A worm lifts the arm of a toy rover. This crossbar holds the rear of the worm's axle between the two side walls. Datum: the axle's axis at the bar's middle plane, x rearward along the axle, y across, z up.

- Axle: 7.35 mm, turning at 90 rpm.
- The worm's 10 mm hub ends at x = −5.2 and may thrust against the bar with 20 N.
- Sideways load from the axle: up to 8 N.
- At y = ±34.9, pegs of 7.62 mm, 4.9 mm long, enter both ends along y and hold the bar.
- A motor face and the edges of the wall openings lie at x = 5.1. Stay within 6 mm above and below the axis, clear of the motor's pegs.
- Spare length should take 7.6 mm-hole kit pins at 10 mm pitch, along x and along z.
- Hand assembly, indoor use, 30,000 a year.

Thrust decides this part. With 20 N at mid-span and some 65 mm between the end pegs, the bending moment is 20 × 65 / 4 = 325 N mm. The weakest section is at the middle hole, where about 29 mm³ of section modulus remains. That gives 11 MPa, well within what ABS carries.

The bar is 9.8 mm square and 69.8 mm long, so its ends lie where the pegs' plates bear. The middle hole is 7.6 mm and gives the axle 0.25 mm of play. Its 8.4 mm mouth is narrower than the 10 mm hub, so the hub bears on the face around it.

Blind holes 9 mm deep take the end pegs. Two more holes beside the middle one run along x, and one near each end runs along z. The tool parts at half thickness, with slides for the end and cross holes. Shallow slots beside the cross holes, and pockets between the middle three, reduce thick spots.

CAD program (CadQuery, mm):

```python
"""7-hole cross rod. Origin at the brief's datum, but the bar is drawn along x: x, y, z here are the brief's y, z, x."""

import cadquery as cq

PITCH = 10
BAR = 9.8
DRAFT = 1
HOLE, MOUTH, MOUTH_DEPTH = 7.6, 8.4, 0.6
SOCKET_DEPTH = 9
HOLE_LAND = 2  # depth from which a pin hole grips
POCKET_DEPTH = 4.2


def turned(*points):
    """The solid that an outline of (radius, height) sweeps about z."""
    return cq.Workplane("XZ").polyline(points).close().revolve(360, (0, 0, 0), (0, 1, 0))


HOLE_MOUTH = [(MOUTH / 2 - 0.02, MOUTH_DEPTH), (HOLE / 2 + 0.08, MOUTH_DEPTH), (HOLE / 2 + 0.02, 1), (HOLE / 2, HOLE_LAND)]  # radius and depth


def socket(depth, reach=0.5):
    """A blind pin hole, from its counterbored mouth at z = 0 down to depth."""
    return turned((0, reach), (MOUTH / 2, reach), (MOUTH / 2, 0.1), *[(r, -z) for r, z in HOLE_MOUTH], (HOLE / 2, -depth), (0, -depth))


def pin_hole(thick=BAR):
    """A plain pin hole with a mouth in both faces."""
    half = [(0, thick / 2 + 0.1), (MOUTH / 2, thick / 2 + 0.1), *[(r, thick / 2 - z) for r, z in HOLE_MOUTH]]
    return turned(*[(r, -z) for r, z in half], *half[::-1])


def pocket_pair():
    """The three-cornered pockets between two neighbouring holes."""
    return (
        cq.Workplane("XY", origin=(0, 0, -BAR / 2))
        .polyline([(-1.6, 3.85), (0, 1.7), (1.6, 3.85)])
        .close()
        .extrude(POCKET_DEPTH, taper=1.5)
        .mirror("XZ", union=True)
        .mirror("XY", union=True)
    )


length = 6 * PITCH + BAR
body = cq.Workplane("XY").rect(length, BAR).extrude(BAR / 2, taper=DRAFT).mirror("XY", union=True)

end_hole = socket(SOCKET_DEPTH).rotate((0, 0, 0), (0, 1, 0), 90).translate((length / 2, 0, 0))
body = body.cut(end_hole).cut(end_hole.mirror("YZ"))

hole = pin_hole()
for x in (-PITCH, 0, PITCH):
    body = body.cut(hole.translate((x, 0, 0)))

cross_hole = hole.rotate((0, 0, 0), (1, 0, 0), 90)
for x in (-2 * PITCH, 2 * PITCH):
    body = body.cut(cross_hole.translate((x, 0, 0)))

pockets = pocket_pair()
for x in (-PITCH / 2, PITCH / 2):
    body = body.cut(pockets.translate((x, 0, 0)))

# beside each cross hole
slots = (
    cq.Workplane("XY", origin=(0, 0, -BAR / 2))
    .pushPoints([(-24, 0), (-16, 0), (16, 0), (24, 0)])
    .rect(1.6, 7)
    .extrude(1.2, taper=1.5)
    .mirror("XY", union=True)
)
result = body.cut(slots)
```
